The part wanted is the insulating front of a 16 A female connector. It enters an inlet's recess, 29 x 21 mm at the floor and opening slightly outward, and houses three spring contacts, of which line and neutral stay live when unplugged.

Datum: its shoulder, y = 0, rearwards positive. The front is 28 x 20 mm and 20 mm long. Poles, at (x, z): (±6.5, -4), and earth (0, 4). Inlet pins are 5 x 2 mm, earth 5.3 x 2, with tips 1 mm thick.

Each contact is a U, 4.8 mm high, from y = -2.6 to 4. Its rounded web lies 4.6 mm to one side of the pole (inward for line and neutral, towards -x for earth), and its flanges reach 3.7 mm to the other. Two leaves run forward to y = -13 and open to 4.9 mm. The contacts load from behind, and pin friction pulls each forward with up to 20 N.

A cap closes the back at y = 5.5, with two pegs 3 mm long: 2.7 x 5.9 mm at (-9.6, 3.5) and 4.4 x 5.9 mm at (8.4, 3.5). A stiff cover is then moulded round everything behind the shoulder, within 27 x 20 mm, and must hold 60 N. Pins reach 70 °C. 200,000 a year.

Warm contacts must not shift, so I use flame-retardant PBT with 30% glass, injection moulded with the pockets cored from behind.

The front tapers 0.5° towards its face, which leaves about 0.67 mm a side in the recess. Slots 2.7 mm high give a 1 mm pin tip 0.85 mm a side, so it enters even with the nose hard over. The line and neutral slots are 6.6 mm wide and the earth slot 7.5 mm, through a 2.5 mm face.

Each pocket has a close seat round the web, with 0.1 mm of play at its mouth. A ledge 0.2 mm ahead of the web stops the contact from following the pin out. The pocket narrows from 6 mm high at its mouth to 5.6 mm at the front, so the leaves open freely.

Two deep holes beside the earth pocket even out the walls and take the cap's pegs. Behind the shoulder, a 24 x 17 mm spigot with three lugs on each flat gives the cover 27 mm² to hold.

The model, in CadQuery:

```python
"""C19 nose."""

import cadquery as cq

DRAFT = 0.5
PITCH, EARTH_OFF = 13, 8  # IEC 60320 C19 and C20
POLES = [(PITCH / 2, -EARTH_OFF / 2), (-PITCH / 2, -EARTH_OFF / 2), (0, EARTH_OFF / 2)]  # line, neutral, earth of the C19; the C20 is its mirror
SPIGOT, SPIGOT_L = (24, 17, 2.5), 5.5
LUGS, LUG_PITCH, LUG_W, LUG_L, LUG_H = 3, 7.5, 3.5, 2, 1.3
NOSE, NOSE_L, NOSE_EDGE = (28, 20, 4), 20, 0.4  # 28 x 20 is IEC 60320 C19
SLOT_W, EARTH_SLOT_W, SLOT_H = 6.6, 7.5, 2.7  # take the blades of an IEC 60320 C20 inlet
MARK_D, MARK_DEPTH, MARK_Z = 2.2, 0.3, 7.6
FACE_T, POCKET, POCKET_X = 2.5, (6.6, 6, 0.5), 0.7  # the leaves open freely in it
SEAT_PLAY, LEDGE_PLAY = 0.1, 0.2  # round a contact's web, and before it
PEGS = [(-9.6, 2.8), (8.4, 4.5)]
PEG_Z = 3.5
PEG_H = 6
PEG_R = 1
STRIP_T, BEND_R = 0.8, 1.6
CHANNEL_H = 2 * (BEND_R + STRIP_T)
WEB_X = -4.6
BOX_Y = -2.6
SEATS = [cq.Location((x, 0, z), (0, 1, 0), 180 * (x < 0)) for x, z in POLES]  # line and neutral turn their webs inward
SLEEVE = (27, SPIGOT[1] + 2 * LUG_H, 3.8)


def across(y, x=0, z=0):
    """A workplane square to the cable, facing the front."""
    return cq.Workplane("XZ", origin=(x, y, z))


def rounded(width, height, radius):
    return cq.Sketch().rect(width, height).vertices().fillet(radius)


def spigot():
    lugs = across(SPIGOT_L).rarray(LUG_PITCH, 1, LUGS, 1).rect(LUG_W, SLEEVE[1]).extrude(LUG_L)
    return across(0).placeSketch(rounded(*SPIGOT)).extrude(-SPIGOT_L).union(lugs)


def round_end(plane, start, reach, height):
    """An outline of that height, half round at x = start and square at x = reach."""
    r = height / 2
    return (
        plane.moveTo(reach, r)
        .lineTo(start + r, r)
        .threePointArc((start, 0), (start + r, -r))
        .lineTo(reach, -r)
        .close()
    )


def pocket(depth):
    """Room for one contact, whose web lies in a close seat and stops against a ledge."""
    channel = round_end(
        across(SPIGOT_L), WEB_X - SEAT_PLAY, 0, CHANNEL_H + 2 * SEAT_PLAY
    ).extrude(depth, taper=DRAFT)
    ledge = (
        across(BOX_Y - LEDGE_PLAY, x=WEB_X)
        .rect(2 * STRIP_T, CHANNEL_H)
        .extrude(depth, taper=-DRAFT)
    )
    room = across(SPIGOT_L, x=POCKET_X).placeSketch(rounded(*POCKET)).extrude(depth, taper=DRAFT)
    return channel.cut(ledge).union(room)


depth = SPIGOT_L + NOSE_L - FACE_T
body = (
    across(0)
    .placeSketch(rounded(*NOSE))
    .extrude(NOSE_L, taper=DRAFT)
    .faces("<Y")
    .edges()
    .fillet(NOSE_EDGE)
    .union(spigot())
)
for seat in SEATS:
    body = body.cut(cq.Workplane(obj=pocket(depth).val().moved(seat)))
for x, width in PEGS:  # these holes core the corners and take the cap's pegs
    body = body.cut(
        across(SPIGOT_L, x=x, z=PEG_Z)
        .placeSketch(rounded(width, PEG_H, PEG_R))
        .extrude(depth, taper=DRAFT)
    )
for x, z in POLES:
    slot = across(-NOSE_L, x=x, z=z).rect(SLOT_W if x else EARTH_SLOT_W, SLOT_H).extrude(-FACE_T)
    mark = across(-NOSE_L, x=x, z=-MARK_Z if x else MARK_Z).circle(MARK_D / 2).extrude(-MARK_DEPTH)
    body = body.cut(slot).cut(mark)

result = body
```
